On the back of a small camera drone sits an infrared wall sensor, and this part is its outer cover, 200,000 a year; it is the highest point of the 120 g craft, so it hits the ground first when the craft flips. Measured from the centre of its rim, it stands in a pocket of 29.2 × 34.2 mm with 1.6 mm corners and covers a board of 25.8 × 30.8 mm whose top face is 3.3 mm up, held by two 1.4 mm screws from below at x ±9.5, 11.5 mm behind centre, which reach 7 mm up. Four emitters in soft 3.6 mm sleeves look out at the middle of each side, 5.3 mm up, and a base plate's tabs close the space below them; a receiver 4 mm high, 5.5 mm behind centre in a free field of 8.6 × 5.7 mm, may get light only through a window with a 3.6 mm spigot, 6.3 mm behind centre.

The cover has to place four light ports, shut stray light away from the receiver and take knocks. I mould it in ABS with 1 mm walls, 29 × 34 mm at the rim, which leaves 0.1 mm all round in the pocket.

Each port is a round-topped notch, open to the rim, so the mould needs no slides. Its sides lean 3.5° where the steel halves close on each other. The notch is 3.4 mm wide at the port, so with the base's tab below it pinches the 3.6 mm sleeve.

A walled well runs from the roof down to the board around the receiver, and its only opening is the 3.7 mm hole for the window. Two bosses rest on the board, with 1.1 mm pilots that give the screws 3.7 mm of thread. The roof is 8.9 mm above the rim and carries two ridges, hollowed from below to keep the wall even. The roots of the well and the bosses are still drawn sharp, and a knock on the roof can start a crack there: they must get a 0.3 mm radius round the outside.

The model, in CadQuery:

```python
"""Head cover. The centre of its rim is at (0, 0, 44.4); +z is up, +y points to the craft's tail and +x to its left."""

import math
import cadquery as cq

WALL = 1.0
RIB_DRAFT = 0.6
SHUT_OFF = 3.5  # the lean of a notch's sides, along which the halves of the mould close on each other
INSIDE_R = 0.3  # inside, where the roof meets the outer walls
SMALL_PILOT = 1.1
SMALL_BOSS = 3.2
PCB = 0.8
HEAD_W, HEAD_L, HEAD_Z, HEAD_TOP, HEAD_R = 29, 34, 44.4, 53.3, 1.6
PORT_D = 3.4
PORT_Z = 49.7
DOME = (0, 6.3)
DOME_SPIGOT = 3.6
RECEIVER, WELL, WELL_WALL = (0, 5.5), (8.6, 5.7), 1  # the receiver stands in a closed well
RIDGE = [(4.8, -16), (13.2, -16), (12.2, 2), (8.6, 15.5), (5.8, 2)]
RIDGE_PEAK = (9.3, -8.5, 55)
HEAD_BOARD_Z = 46.9
HEAD_SCREW = (9.5, 11.5)


def tan(degrees):
    return math.tan(math.radians(degrees))


def both(*points):
    """Each point, and its twin on the other side."""
    return [(s * p[0], *p[1:]) for p in points for s in (1, -1)]


def outline(w, l, r):
    return cq.Sketch().rect(w, l).vertices().fillet(r)


def block(w, l, r, z0, z1, draft):
    """A rounded rectangle at z0, drafted toward z1."""
    lean = (z1 - z0) * tan(draft)
    end = outline(w - 2 * lean, l - 2 * lean, r - lean).moved(cq.Location(cq.Vector(0, 0, z1 - z0)))
    return cq.Workplane("XY", origin=(0, 0, z0)).placeSketch(outline(w, l, r), end).loft(ruled=True)


def pin(points, z0, z1, d):
    return cq.Workplane("XY", origin=(0, 0, z0)).pushPoints(points).circle(d / 2).extrude(z1 - z0)


def head_body(inset=0.0):
    body = block(
        HEAD_W - 2 * inset, HEAD_L - 2 * inset, HEAD_R - inset, HEAD_Z - bool(inset), HEAD_TOP - inset, 1.5
    )
    top = body.faces(">Z").edges()
    return top.fillet(INSIDE_R) if inset else top.chamfer(0.4)


def head_notch(k):
    """A round-topped notch in wall k; the base's tabs close them to four ports."""
    foot = PORT_D / 2 + (PORT_Z - HEAD_Z + 1) * tan(SHUT_OFF)
    wall_y = -(HEAD_W if k % 2 else HEAD_L) / 2
    return (
        cq.Workplane("XZ", origin=(0, wall_y + 1.7, 0))
        .moveTo(-foot, HEAD_Z - 1)
        .lineTo(foot, HEAD_Z - 1)
        .lineTo(PORT_D / 2, PORT_Z)
        .threePointArc((0, PORT_Z + PORT_D / 2), (-PORT_D / 2, PORT_Z))
        .close()
        .extrude(2.7)
        .rotate((0, 0, 0), (0, 0, 1), 90 * k)
    )


def head_ridge():
    foot = [cq.Vector(x, y, HEAD_TOP - 0.05) for x, y in RIDGE]
    peak = cq.Vector(*RIDGE_PEAK)
    outlines = [foot] + [[a, b, peak] for a, b in zip(foot, foot[1:] + foot[:1])]
    faces = [cq.Face.makeFromWires(cq.Wire.makePolygon(points, close=True)) for points in outlines]
    return cq.Workplane(obj=cq.Solid.makeSolid(cq.Shell.makeShell(faces)))


def receiver_well():
    """Walls from the roof down to the board, so that light reaches the receiver only through the dome."""
    (w, l), foot = WELL, HEAD_BOARD_Z + PCB
    walls = block(w + 2 * WELL_WALL, l + 2 * WELL_WALL, 0.5 + WELL_WALL, foot, HEAD_TOP - 0.3, -RIB_DRAFT)
    return walls.cut(block(w, l, 0.5, foot, HEAD_TOP, RIB_DRAFT)).translate((*RECEIVER, 0))


ridge = head_ridge()
cover = head_body().union(ridge).union(ridge.mirror("YZ"))

cover = cover.cut(head_body(WALL))
for k in range(4):
    cover = cover.cut(head_notch(k))
hollow = ridge.translate((0, 0, -WALL - 0.05))
cover = cover.cut(hollow).cut(hollow.mirror("YZ"))

cover = cover.union(receiver_well())
boss_foot = HEAD_BOARD_Z + PCB
boss_h = HEAD_TOP - 0.3 - boss_foot
for x, y in both(HEAD_SCREW):
    boss = cq.Solid.makeCone(
        SMALL_BOSS / 2, SMALL_BOSS / 2 + boss_h * tan(RIB_DRAFT), boss_h, cq.Vector(x, y, boss_foot)
    )
    cover = cover.union(cq.Workplane(obj=boss))

cover = cover.cut(pin(both(HEAD_SCREW), HEAD_BOARD_Z, HEAD_TOP - WALL, SMALL_PILOT))
cover = cover.cut(pin([DOME], HEAD_TOP - 2, HEAD_TOP + 1, DOME_SPIGOT + 0.1))

result = cover
```
